Under our robot there is an opening through which fitters reach a belt drive. It needs a cover that keeps fingers and floor litter out and comes off for service.

Work from the centre of the opening, on the underside of the base plate. The opening is 110 mm across the robot and 190 mm along it, with 20 mm corner radii. The base has M4 threads at (±64, ±70) mm. Washers under neighbouring screws begin at x ±91.5 mm, so stay inside them. The base's underside is 32 mm above the floor, and the robot crosses 5 mm sills.

The cover carries no load. The floor is dry. One per robot, 150 a year.

With no load to carry, a flat sheet is enough. I use 2 mm 5052-H32: it is light to hold overhead while the screws start, and it needs no coat on a dry floor. It is laser-cut, then tumbled so that its edges don't cut the fitter.

At 144 × 206 mm it overlaps the opening by 17 mm at each side and 8 mm at each end, and stays 19.5 mm inside the washers. The corners have an 8 mm radius. Four 4.5 mm holes match the threads, with 8 mm from each centre to the side edge.

The sheet takes 2 mm of the ground clearance and leaves 30 mm under it, far above a 5 mm sill.

The part in build123d (millimetres):

```python
"""Belt guard. Z points up; the origin lies on the sheet's lower face, 2 mm below the base plate's underside."""

from build123d import *

SIDES = (1, -1)  # left, right


def grid(dx, dy, about=(0, 0)):
    return [(about[0] + i * dx / 2, about[1] + j * dy / 2) for j in (-1, 1) for i in SIDES]


SHEET_T = 2
CLEAR = {3: 3.4, 4: 4.5, 5: 5.5, 6: 6.6, 8: 9}  # ISO 273
BELT_GUARD, GUARD_SCREWS = (144, 206), grid(128, 140)


def block(size, x=0, y=0, z=0, r=0, mode=Mode.ADD):
    """A box standing on a point, with rounded upright edges."""
    with BuildSketch(Plane((x, y, z))) as plan:
        if r:
            RectangleRounded(size[0], size[1], r)
        else:
            Rectangle(size[0], size[1])
    extrude(plan.sketch, size[2], mode=mode)


def holes(d, spots=((0, 0),)):
    with Locations(*spots):
        Hole(d / 2)


with BuildPart() as guard:
    block((*BELT_GUARD, SHEET_T), r=8)
    holes(CLEAR[4], GUARD_SCREWS)

result = guard.part
```
